Track drive of a firefighting robot, outer end: a part is needed that keeps water and grit out of the bearing housing and holds the outer taper bearing's cup in place. 120 a year.

Measured outward from the housing's end face:
- Housing: bore 79.96, outside 104, six M6 threads on a 92 mm circle.
- The cup (80 outside, 57.2 inside) ends 4.25 mm below the face. A shim, nominally 0.5 mm, goes on the face to set the bearing play.
- A 50 mm running sleeve passes through the middle.
- Shaft seal: 50 x 68 x 8, fitted from outside.
- The sprocket's hub, 60 across, starts 16 mm out; the sprocket itself starts at 34.5 mm.
- Side thrust from the track: at most 2.7 kN.
- Mud, hose water and grit.

One turned flange can do both jobs. C45 is stiff, cuts cleanly and is nickel plated against the wet.

The pilot is 79.95 mm across and 4.75 mm long: 4.25 down to the cup plus 0.5 for the shim. It presses on the cup's outer rim, and changing the shim changes the bearing play. Inside the pilot the bore is 68 mm, so it stays clear of the rollers and the inner ring. The shaft seal doesn't guard the joint between flange, shim and housing: a thin coat of sealant on both faces of the shim must keep the water out there.

The flange is 14 mm thick. From outside, 8 mm of that is the seal's 68 mm seat. Behind it a 5 mm shoulder stops the seal, with a 54 mm hole that clears the sleeve by 2 mm all round. With the shim, the cover ends 14.5 mm out, 1.5 mm short of the hub.

Six M6 screws share 2.7 kN, or 450 N each, so their number serves even pressure on the shim more than strength.

The part in CadQuery (millimetres):

```python
"""Seal cover. z runs outward from the flange's face on the shim, which lies 0.5 mm outside the housing's end face."""

import cadquery as cq

CLEAR = {3: 3.4, 4: 4.5, 5: 5.5, 6: 6.6, 8: 9, 10: 11, 12: 13}
SEAL_PCD = 92
CARTRIDGE_L = 96
TAPER_W = 19.75
TAPER_SEATS = (12, 72)
SHIM = 0.5
SPACER_D = 50

pilot = TAPER_SEATS[1] + TAPER_W - CARTRIDGE_L - SHIM

part = (
    cq.Workplane("XZ")
    .polyline([
        (68 / 2, pilot),
        (79.95 / 2 - 0.5, pilot),
        (79.95 / 2, pilot + 0.5),
        (79.95 / 2, 0),
        (104 / 2 - 0.5, 0),
        (104 / 2, 0.5),
        (104 / 2, 14 - 1),
        (104 / 2 - 1, 14),
        (68 / 2 + 1, 14),
        (68 / 2, 14 - 1),
        (68 / 2, 6),
        ((SPACER_D + 4) / 2, 6),
        ((SPACER_D + 4) / 2, 1),
        (68 / 2, 1),
    ])
    .close()
    .revolve(360, (0, 0, 0), (0, 1, 0))
)

holes = (
    cq.Workplane("XY")
    .polarArray(SEAL_PCD / 2, 0, 360, 6)
    .circle(CLEAR[6] / 2)
    .extrude(14)
)

result = part.cut(holes)
```
